In an underwater glider's emergency release, a 6 mm bronze pin with its own O-rings slides 10 mm through the 40 mm thick aluminium stern cap, and this part guides it and keeps the sea out at 12.1 MPa. The cap has a 12 mm reamed bore, opened from inside to an M16 × 1.5 thread 12 mm deep; measured inward from the cap's inner face, a 2.5 mm cross key must pass the slotted pin at 4 mm, and a 12 × 24 × 6 mm bearing starts at 22 mm, held by a cup with an M25 × 1 thread that begins at 13 mm. The jack's nut, 15 mm across, starts at 19.5 mm, a valve block leaves 15 mm above the pin's axis, and 20 are needed a year.

The sea pushes on the whole 12 mm bore with 12.1 × 113 = 1,370 N. The M16 thread takes that as the part is screwed in from the dry side.

A slim nose fills the cap's bore and ends flush outside. Two 1.5 mm O-rings near its tip keep water away from the thread. The 6 mm pin bore runs through nearly the full length, with a flared mouth for the pin's seals.

Inside, a 20 mm body holds the cross key, which stops the pin turning, and four tommy-bar holes for tightening. Beyond it come the M25 × 1 thread and a rim that centres the cup and clamps the bearing's outer ring. A 21 mm recess clears the nut.

Stainless 316 stands sea water bare, so the sliding pin has no coating to wear away. All diameters are round, and turning makes them concentric.

The model, in build123d:

```python
"""Latch housing. Its sealed nose passes through the cap and guides the pin; its rim centres the cup and clamps the bearing."""

from math import cos, radians, sin, tan
from typing import NamedTuple
from build123d import *

CAP_T = 40
FINE_GROOVE = (2, 1.25)
PIN_D = 6
LATCH_KEY = (2.5, 20)
LATCH_KEY_Z = 4
LATCH_NUT_Z = (19.5, 49.5)
LATCH_BEARING_Z = 22
CUP_Z = 13
CUP_THREAD = 25
STARBOARD = (0, -1, 0)
UP = (0, 0, 1)
MINUS_Y = STARBOARD
PLUS_Z = UP
BEARINGS = {"608": (8, 12.5, 22, 7), "626": (6, 10.2, 19, 6), "6806": (30, 34.2, 42, 7), "1201": (12, 18.5, 32, 10), "6901": (12, 15.8, 24, 6), "MR128": (8, 9.1, 12, 3.5)}  # bore, inner ring, outside, width
POINT = tan(radians(31))  # height of a drill's point over its radius


class Drilled(NamedTuple):
    """A hole from its mouth inward. kind: drill, flat, ream or tap. depth: of the full diameter. sink: the countersink's diameter."""
    at: tuple
    along: tuple
    d: float
    depth: float
    kind: str = "drill"
    through: bool = True
    sink: float = 0
    pitch: float = 0
    thread: float = 0

    @property
    def core(self):
        return round(self.d - self.pitch + 0.01, 1) if self.pitch else self.d

    @property
    def mouth(self):
        return Location(Plane(self.at, z_dir=-Vector(self.along)))


def polar(r, count, start=0):
    return [(r * cos(radians(start + 360 * k / count)), r * sin(radians(start + 360 * k / count))) for k in range(count)]


def radial(r, z, count, start=0):
    """Mouths and inward directions round a cylinder."""
    return [((r * u, r * v, z), (-u, -v, 0)) for u, v in polar(1, count, start)]


def contour(*points):
    """Half section for a revolve about z, from (radius, z) or (radius, z, chamfer)."""
    outline = []
    for before, here, after in zip((points[-1], *points), points, (*points[1:], points[0])):
        spot = Vector(*here[:2])
        outline += [spot + (Vector(*other[:2]) - spot).normalized() * here[2] for other in (before, after)] if len(here) > 2 else [spot]
    return Face(Wire.make_polygon([(p.X, 0, p.Y) for p in outline]))


def groove(r, root, start, end):
    return [(r, start), (root, start), (root, end), (r, end)]


def drill(*tables, lead=1.0):
    """Cuts holes into the part being built; lead clears a curved or sunken mouth."""
    cutters = []
    for hole in (hole for table in tables for hole in table):
        r, deep = hole.core / 2, hole.depth + 0.5 * hole.through
        side = [(r, lead)]
        if hole.sink:
            side = [(hole.sink / 2, lead), (hole.sink / 2, 0), (r, r - hole.sink / 2)]
        elif hole.thread >= hole.depth:
            side, r = [(hole.d / 2, lead)], hole.d / 2
        elif hole.thread:
            side = [(hole.d / 2, lead), (hole.d / 2, -hole.thread), (r, -hole.thread)]
        tip = 0 if hole.through or hole.kind == "flat" else r * POINT
        cutters.append(Solid.revolve(contour((0, lead), *side, (r, -deep), (0, -deep - tip)), 360, Axis.Z).moved(hole.mouth))
    add(cutters, mode=Mode.SUBTRACT)


LATCH_D, LATCH_SEALS = 12, (3 - CAP_T, 7.5 - CAP_T)


def sealed_stem(d, starts):
    return [p for z in starts for p in groove(d / 2 - 0.025, d / 2 - FINE_GROOVE[1], z, z + FINE_GROOVE[0])]


LATCH_JOURNAL, _, LATCH_SEAT, LATCH_BEARING_W = BEARINGS["6901"]
LATCH_STUD = (-10.4, -2.65)
LATCH_BODY_R = LATCH_KEY[1] / 2
PIN_BORE = Drilled((0, 0, -CAP_T), PLUS_Z, PIN_D, CAP_T + LATCH_NUT_Z[0] - 1, "ream")
LATCH_KEY_HOLE = [Drilled((0, LATCH_BODY_R, LATCH_KEY_Z), MINUS_Y, *LATCH_KEY, "ream")]
TOMMY_HOLES = [Drilled(*mouth, 4, 4.5, through=False) for mouth in radial(LATCH_BODY_R, CUP_Z - 4, 4, 45)]

r, rim, floor = LATCH_D / 2 - 0.025, LATCH_SEAT / 2 - 0.02, PIN_BORE.depth - CAP_T
with BuildPart() as housing:
    revolve(contour((PIN_D / 2, 1.1 - CAP_T), (PIN_D / 2 + 0.4, -CAP_T), (r, -CAP_T, 0.6), *sealed_stem(LATCH_D, LATCH_SEALS), (r, LATCH_STUD[0]), (8, LATCH_STUD[0], 0.8),
                    (8, LATCH_STUD[1]), (6.9, LATCH_STUD[1]), (6.9, 0), (LATCH_BODY_R, 0, 0.3), (LATCH_BODY_R, CUP_Z), (CUP_THREAD / 2, CUP_Z, 0.6), (CUP_THREAD / 2, LATCH_NUT_Z[0]),
                    (rim, LATCH_NUT_Z[0] + 0.5), (rim, LATCH_BEARING_Z, 0.3), (10.5, LATCH_BEARING_Z), (10.5, floor), (PIN_D / 2, floor)), Axis.Z)
    drill(LATCH_KEY_HOLE, TOMMY_HOLES)

result = housing.part
```
